- Keeps a swivelling steel fork from lifting off its upright spigot. The fork carries a linear actuator and turns up to 8° each way.
- Datum: the spigot's top face. The spigot is 15.95 mm in diameter with an M8 thread in its end.
- Below the datum a bronze washer, 32 × 16.2 × 1.5 mm, lies on the fork with 0.3 mm of float.
- Room above: 7.2 mm, up to the underside of the actuator. Nothing may stand higher, screw included.
- Load: 2,160 N of thrust acts 42 mm above the middle of the fork's 4 mm floor and tries to tip it. At worst that lifts one edge with 2.2 kN.
- 300 a year, indoors.

With 7.2 mm of headroom, the screw's head has to disappear in the cap. A disc 6.5 mm thick takes an M8 countersink 4.5 mm deep, keeps 2 mm of straight hole under it, and leaves 0.7 mm below the actuator.

Its 32 mm diameter covers the whole bronze washer, and overhangs the spigot by 8 mm all round. The disc clamps against the spigot's end and not against the washer, so tightening the screw can't use up the fork's float. The 2.2 kN act at the cap's edge and pry over the spigot's, so the screw sees 2.2 × 23.5 / 7.5 = 6.9 kN, which one M8 carries.

I turn it from free-cutting steel bar, with both outer edges broken by 0.5 mm, and zinc plate it. The countersink is made in the same chucking as the hole and the upper face.

CAD program (OpenSCAD, mm):

```openscad
// Swivel cap.

$fn = 96;

eps = 0.01;

CLEAR_8 = 9;
SUNK_HEAD_8 = 17.92;  // diameter
THRUST_WASHER = 32;
SWIVEL_CAP_T = 6.5;
EDGE = 0.5;

// A plain disc from z = 0, its outer edges broken.
module disc(outer, length, edge) {
    rotate_extrude()
        polygon([
            [0, 0],
            [outer / 2 - edge, 0],
            [outer / 2, edge],
            [outer / 2, length - edge],
            [outer / 2 - edge, length],
            [0, length]
        ]);
}

// A through hole down from z = 0, countersunk at 90 degrees.
module clear(d, depth, sink) {
    sink_depth = (sink - d) / 2;
    translate([0, 0, -depth - eps])
        cylinder(d = d, h = depth + 2 * eps);
    translate([0, 0, -sink_depth])
        cylinder(r1 = d / 2, r2 = sink / 2 + eps, h = sink_depth + eps);
}

difference() {
    disc(THRUST_WASHER, SWIVEL_CAP_T, EDGE);
    translate([0, 0, SWIVEL_CAP_T])
        clear(CLEAR_8, SWIVEL_CAP_T, SUNK_HEAD_8);
}
```
